The hip arm hangs a small robot's thigh on its hip pitch axis. Take that axis as the datum, with z up the thigh and y outward from the thigh motor's centre line. The rim of the motor's 20 mm can lies at z = -19.5; inside it a 17 mm brush cap rises to -18.5, and two solder tags, at x = ±6.4, y = 0, reach -17.5. A clamp on the can has a slot 10.06 mm wide and 0.8 deep on the inner side, with M2 threads at x = ±3.1, y = -12.1. On the axis, a bevel wheel's 5.4 mm square, 2 mm long, enters from y = -7.2, and a bearing's inner ring stands at y = -0.9; a 4 mm shaft passes through. A bevel pinion lies close behind, on the fore-and-aft line at y = -5.5, its teeth 2.8 to 4.3 mm in radius and 4.4 to 6.6 mm from the axis, while the thigh swings 45 degrees forward and 25 back under up to 0.6 N m. Past that swing the stem lands on two edges of the hip block, one 9 mm ahead of the axis and 4.2 below it, the other 7.7 behind and 6.5 below. A bundle of leads crosses over the clamp's screws. Ten a year.

The thigh's length depends on this piece, so its foot lands on the hard rim of the motor's can and not on the clamp, which can slip. I mill it from 7075-T6 in one piece: foot, bridge over the motor's end, stem and eye.

- **Waist:** the stem is 8.4 mm wide at the bridge but only 4 at the eye. With the thigh 25 degrees back, the pinion's teeth come within 2.8 mm of the stem's centre line, and a full-width stem would strike them. The waist, 5.9 mm deep, bears 600 / 15.7 = 38 MPa. Below it the stem's flanks land on the hip block's edges at 46 degrees forward and 31 back; at 45 forward they have only 0.1 mm to spare, so the stem can't be wider there.
- **Eye:** a square pocket takes the torque from the wheel, and an M2 set screw from above keeps the shaft in. A thin boss touches only the bearing's inner ring.
- **Bridge:** its underside at z = -15.5 clears the tags by 2 mm. Beside the foot it thickens down to z = -18.1, well to the side of the tags and 0.4 mm over the brush cap.
- **Foot:** a 10 mm tongue clocks it in the clamp. The tongue is as tall as the slot is deep, so the clamp stays loose on the can until the arm is screwed to it and the foot stands on the rim; only then is it pinched. The screw heads sit low, at z = -16.5, under the leads.

CAD program (CadQuery, mm):

```python
"""Hip arm."""

import cadquery as cq

LINK = 67.5                      # hip to knee, and knee to ankle
HIP_Y = 11
LEG_Y = 16.5
CLEARANCE = {1.6: 1.8, 2: 2.2}
LEAD = 0.3                       # lead-in of seats and shaft ends
SLIP = 0.02
END_PLAY = 0.1
SHAFT_D = 4
FLANGE_T = 0.6
RING_BOSS_D = 5.6
BOSS_T = 0.3                     # a boss that bears on an inner ring only
HIP_WHEEL = (1.7, 4.9)
SQUARE_W, SQUARE_CORNER, SQUARE_L, EYE_SCREW = 5.4, 1.6, 2, 3.9               # a wheel's square in its link, and the set screw behind it
LEG_HEAD_L = 8
LEG_CAN_L = 25
FORK_FACE = 15
EYE_R, WAIST_W, WAIST_Z, STEM_W = 4, 4, -5, 8.4      # the waist keeps the stem off the pinion's teeth
CLAMP_TOP = LINK - FORK_FACE - LEG_HEAD_L - LEG_CAN_L      # below the upper joint
LUG_Y = -14.2
LUG_SCREW_X = 3.1
LUG_SCREW_Y = -12.1
BRIDGE_TOP, BRIDGE_T, ARM_W, ARM_FOOT_Y = -12.5, 3, 10, -8.9
TONGUE_H = 0.8
TONGUE_Y = -10.2
HIP_SEAT, HIP_STEP_Y, HAUNCH_Y, HAUNCH_Z = -16.5, -9.9, -5.5, -18.1      # the hip arm's screws sit low, under the loom
LEG_OUT = LEG_Y - HIP_Y
BLOCK_SIDE = 5.2                        # from the pinion's line out to the wall that holds the bearing
HIP_EYE = (-HIP_WHEEL[0] - LEG_OUT, BLOCK_SIDE - FLANGE_T - END_PLAY - LEG_OUT)


def across(y):
    """A workplane with x and z, extruded toward -y."""
    return cq.Workplane("XZ", origin=(0, y, 0))


def wheel_seat(body, near, far):
    """An eye, from the face that takes its wheel: the pocket for the wheel's square, the shaft's bore, the set screw's thread."""
    side = SQUARE_W + 2 * SLIP
    pocket = (
        across(near)
        .rect(side, side)
        .extrude(-(SQUARE_L + 0.2))
        .edges("|Y")
        .fillet(SQUARE_CORNER)
    )
    bore = across(near).circle(SHAFT_D / 2).extrude(near - far)
    screw = cq.Workplane("XY", origin=(0, near + EYE_SCREW, 0)).circle(1).extrude(EYE_R)
    return body.cut(pocket).cut(bore).cut(screw)


def limb_arm(near, far, screw_seat):
    """The arm that hangs a limb on its upper joint: a foot on the clamp, a bridge over the motor's end, a stem and an eye.
    The foot lands on the rim of the motor's can, and so sets the limb's length."""
    face = far - BOSS_T
    stem = (
        across(face)
        .polyline([
            (-WAIST_W / 2, 0),
            (-WAIST_W / 2, WAIST_Z),
            (-STEM_W / 2, BRIDGE_TOP),
            (STEM_W / 2, BRIDGE_TOP),
            (WAIST_W / 2, WAIST_Z),
            (WAIST_W / 2, 0),
        ])
        .close()
        .extrude(face - near)
        .union(across(face).circle(EYE_R).extrude(face - near))
        .edges("|Y")
        .filter(lambda e: WAIST_Z + 0.1 < e.Center().z < -1)
        .fillet(1.6)
    )
    foot = (
        cq.Workplane("YZ")
        .polyline([
            (LUG_Y, -CLAMP_TOP),
            (ARM_FOOT_Y, -CLAMP_TOP),
            (ARM_FOOT_Y, HAUNCH_Z),
            (HAUNCH_Y, HAUNCH_Z),
            (HAUNCH_Y, BRIDGE_TOP - BRIDGE_T),
            (face, BRIDGE_TOP - BRIDGE_T),
            (face, BRIDGE_TOP),
            (HIP_STEP_Y, BRIDGE_TOP),
            (HIP_STEP_Y, screw_seat),
            (LUG_Y, screw_seat),
        ])
        .close()
        .extrude(ARM_W / 2, both=True)
    )
    tongue = (
        across(TONGUE_Y)
        .center(0, -CLAMP_TOP - TONGUE_H / 2)
        .rect(ARM_W, TONGUE_H)
        .extrude(TONGUE_Y - LUG_Y)
        .edges("|Y and <Z")
        .chamfer(LEAD)
    )
    ring_boss = across(far).circle(RING_BOSS_D / 2).extrude(BOSS_T)

    arm = wheel_seat(stem.union(foot).union(tongue).union(ring_boss), near, far)
    arm = arm.faces(">Y").edges(cq.selectors.RadiusNthSelector(0)).chamfer(LEAD)
    screws = (
        cq.Workplane("XY", origin=(0, 0, screw_seat))
        .pushPoints([(k * LUG_SCREW_X, LUG_SCREW_Y) for k in (-1, 1)])
        .circle(CLEARANCE[2] / 2)
        .extrude(-(CLAMP_TOP + TONGUE_H + screw_seat))
    )
    return arm.cut(screws)


result = limb_arm(*HIP_EYE, HIP_SEAT)
```
